We need the rear half of a delivery robot's lower cover, a drum 500 mm across that also serves as its bumper and moves up to 2.5 mm when pushed with about 75 N. Heights are from the floor, angles from straight back. It spans 37 to 276 mm and meets a front half with the same seam edges and caster positions, joined by M4 screws 260 mm high, 4.5 degrees from each seam. Casters pivot 194 mm from the axis at ±34 degrees and sweep a 60 mm radius. A fixed panel 122 mm wide (51 to 101 mm high) and a battery hatch 208 mm wide (102.5 to 218 mm) show through it. It holds 16 mm sensors at ±30 degrees, 205 mm high, and at 0 degrees, 234 mm high. Supports at ±58 degrees are placed by 3.8 mm pips, 50 and 70 mm high. Fifty are needed a year.

Fifty a year won't pay for an injection mould of this size. I thermoform 3 mm white ABS and keep the formed shape common to front and rear, so one form makes both; trimming gives this half its openings.

The casters would hit a plain cylinder, so two bulges reach 260 mm from the axis. Inside them about 2.8 mm is left beyond the casters' sweep, just more than the 2.5 mm of bumper travel. They narrow from a radius of 76 mm at the bottom to 71 mm at 100 mm high.

The rear opening leaves 4 mm at each side of panel and hatch: 1.5 mm of gap plus the travel. Above and below, 1.5 mm is enough. This leaves only a 12.5 mm strip under the panel, a soft spot in the bumper. Seam holes of 5.5 mm take up the tolerance of formed sheet, and shallow drilled dimples place the supports while their adhesive sets.

CAD program (build123d, mm):

```python
"""Rear shell."""

import math
from build123d import *

DRUM_R = 250
SHELL_T = 3
INNER_R = DRUM_R - SHELL_T
SHELL_Z = 37
BAND_Z0 = 276
LOWER_SEAM = 1
BLISTER_AT, BLISTER_ANGLE = 184, 34
BLISTER_Z, BLISTER_R0, BLISTER_R1 = 100, 76, 71  # cones round the casters
BLISTER_CROWN, BLISTER_BLEND = 30, 6
SEAM_SCREW_Z, SEAM_SCREW_ANGLE = 260, 4.5
SEAM_HOLE = 5.5  # M4, with room for the shells' tolerances
SONAR_D = 16
REAR_SONAR = (30, 205)
DOCK_EYE_Z = 234  # the dock's infrared receiver, in the middle of the rear shell
BLOCK_ANGLE = 58
BLOCK_PIPS = (50, 70)
PIP_D = 4
PIP_H = 0.8
BUMPER_FLOAT = 2.5
PANEL_W = 122
PANEL_Z0 = 51
PANEL_Z1 = 101
WINDOW_GAP, WINDOW_R = 1.5, 5  # round the panel and the hatch
WINDOW_SIDE = WINDOW_GAP + BUMPER_FLOAT
HATCH_W, HATCH_Z0, HATCH_Z1 = 208, PANEL_Z1 + WINDOW_GAP, 218
UP = (Align.CENTER, Align.CENTER, Align.MIN)
DOWN = (Align.CENTER, Align.CENTER, Align.MAX)
SIDES = (-1, 1)


def four(x, y, at=(0, 0)):
    """The corners of a rectangle: front left, front right, rear left, rear right."""
    return [(at[0] + i * x, at[1] + j * y) for i in SIDES for j in SIDES]


def polar(r, angle):
    return r * math.cos(math.radians(angle)), r * math.sin(math.radians(angle))


def radial(angle, r, z):
    """A plane that faces out of the drum."""
    return Plane((*polar(r, angle), z), x_dir=(*polar(1, angle + 90), 0), z_dir=(*polar(1, angle), 0))


BLISTERS = four(*polar(BLISTER_AT, BLISTER_ANGLE))
FRONT_DIMPLES, REAR_DIMPLES = ([(k * BLOCK_ANGLE, z) for k in ks for z in BLOCK_PIPS] for ks in ((-1, 0, 1), SIDES))


def drum(inset, z0, z1):
    """The drum with the blisters of its +x half, inset from the outer skin."""
    lean = (BLISTER_R0 - BLISTER_R1) / (BLISTER_Z - SHELL_Z)
    crown = math.radians(BLISTER_CROWN)
    top = BLISTER_Z - inset * (1 - math.sin(crown)) / math.cos(crown)
    with BuildPart() as body:
        with Locations((0, 0, z0)):
            Cylinder(DRUM_R - inset, z1 - z0, rotation=(0, 0, 180), align=UP)
        for x, y in BLISTERS[2:]:
            with BuildSketch(Plane((x, y, 0), x_dir=(-1, 0, 0), z_dir=(0, 1, 0))) as blister:
                peak = top + 20 * math.tan(crown)
                Polygon((0, z0), (BLISTER_R0 - inset + (SHELL_Z - z0) * lean, z0), (BLISTER_R1 - inset, top), (BLISTER_R1 - inset - 20, peak), (0, peak), align=None)
                fillet(blister.vertices().sort_by(Axis.X)[-2], BLISTER_BLEND - inset)
            revolve(axis=Axis((x, y, 0), (0, 0, 1)))
        fillet([e for e in body.edges() if e.geom_type not in (GeomType.LINE, GeomType.CIRCLE)], BLISTER_BLEND + inset)
    return body.part


def dimples(places):
    """Blind drilled holes inside the shell in hand, at (angle, height)."""
    with Locations(*[radial(a, INNER_R + PIP_H, z) for a, z in places]):
        Cylinder(PIP_D / 2, 2 * PIP_H, align=DOWN, mode=Mode.SUBTRACT)
        Cone(PIP_D / 2, 0, 0.3 * PIP_D, align=UP, mode=Mode.SUBTRACT)


def lower_shell():
    """Half of the lower drum, on the +x side, with its two seam screw holes."""
    with BuildPart() as shell:
        add(drum(0, SHELL_Z, BAND_Z0))
        add(drum(SHELL_T, SHELL_Z - 5, BAND_Z0 + 5), mode=Mode.SUBTRACT)
        split(bisect_by=Plane.YZ.offset(LOWER_SEAM / 2))
        with Locations(*[radial(side * (90 - SEAM_SCREW_ANGLE), DRUM_R, SEAM_SCREW_Z) for side in SIDES]):
            Cylinder(SEAM_HOLE / 2, 4 * SHELL_T, mode=Mode.SUBTRACT)
    return shell.part


def window_outline():
    """What the rear shell gives up to the rear panel and, above it, the battery hatch, in (y, z)."""
    with BuildSketch() as window:
        for wide, z0, z1 in ((PANEL_W, PANEL_Z0, PANEL_Z1), (HATCH_W, HATCH_Z0, HATCH_Z1)):
            with Locations((0, (z0 + z1) / 2)):
                Rectangle(wide + 2 * WINDOW_SIDE, z1 - z0 + 2 * WINDOW_GAP)
        fillet(window.vertices(), WINDOW_R)
    return window.sketch


with BuildPart() as shell:
    add(lower_shell())
    with BuildSketch(Plane.YZ):
        add(window_outline())
    extrude(amount=2 * DRUM_R, mode=Mode.SUBTRACT)
    with Locations(*[radial(j * REAR_SONAR[0], DRUM_R, REAR_SONAR[1]) for j in SIDES], radial(0, DRUM_R, DOCK_EYE_Z)):
        Cylinder(SONAR_D / 2, 4 * SHELL_T, mode=Mode.SUBTRACT)
    dimples(REAR_DIMPLES)

result = shell.part
```
